Please design the shaft of a quadcopter's outer-rotor motor. It locates the bell in the bearings and centres the propeller. Torque passes from bell to propeller outside it.

Heights from the underside of the lower bearing:
- two 684 bearings, 4 mm bore, at 0 to 4 and 8 to 12; the inner rings go on by hand;
- bell: bore 3.98 mm, from 12 to 17.3, pressed on;
- coil spring, 5.6 mm inside, round the shaft from 17.3 to 27;
- propeller hub: bore 5.45 mm, from 27 to 28.4, pushed on from above;
- under the lower bearing, a 0.3 mm shim and a DIN 6799 clip of size 3.2, 0.6 mm thick. There is 4 mm of free room below.

The propeller lifts the bell with 10 N, at 26,000 rpm. The craft lands in wet grass. Yearly need: 600,000, four to a craft.

Two diameters do the work. The 4 mm shank fits the bearings and presses into the bell with 0.02 mm of interference. The upper part is 5.4 mm, which guides the hub with 0.05 mm of play and clears the spring. The step between them rests on the bell's top, so the 10 N of lift pushes on a shoulder and doesn't rely on the press fit.

At 600,000 a year, cutting the shank from 5.4 mm bar would waste metal and time, so it is extruded cold from wire. The steel is 420 stainless: it hardens to about 50 HRC and stands damp. Both diameters are ground after hardening.

The clip's groove is 3.2 mm across and 0.65 mm wide, and starts 0.3 mm under the bearing to leave room for the shim. The lower end is 1.8 mm below the bearing. The upper end, at 29 mm, shows 0.6 mm above the hub.

The part in OpenSCAD (millimetres):

```openscad
// Motor shaft.

$fn = 96;

SHAFT_D = 4;
SHAFT_HEAD_D = 5.4;
SHAFT_Z = [-1.8, 29];
CLIP_GROOVE_D = 3.2;
CLIP_GROOVE_Z = [-0.95, -0.3];
BELL_TOP = 17.3;
CHAMFER = 0.3;

module shaft() {
    r = SHAFT_D / 2;
    head = SHAFT_HEAD_D / 2;
    groove = CLIP_GROOVE_D / 2;
    z0 = SHAFT_Z[0];
    z1 = SHAFT_Z[1];
    g0 = CLIP_GROOVE_Z[0];
    g1 = CLIP_GROOVE_Z[1];

    rotate_extrude()
        polygon([
            [0, z0], [r - CHAMFER, z0], [r, z0 + CHAMFER],
            [r, g0], [groove, g0], [groove, g1], [r, g1],
            [r, BELL_TOP], [head, BELL_TOP],
            [head, z1 - CHAMFER], [head - CHAMFER, z1], [0, z1]
        ]);
}

shaft();
```
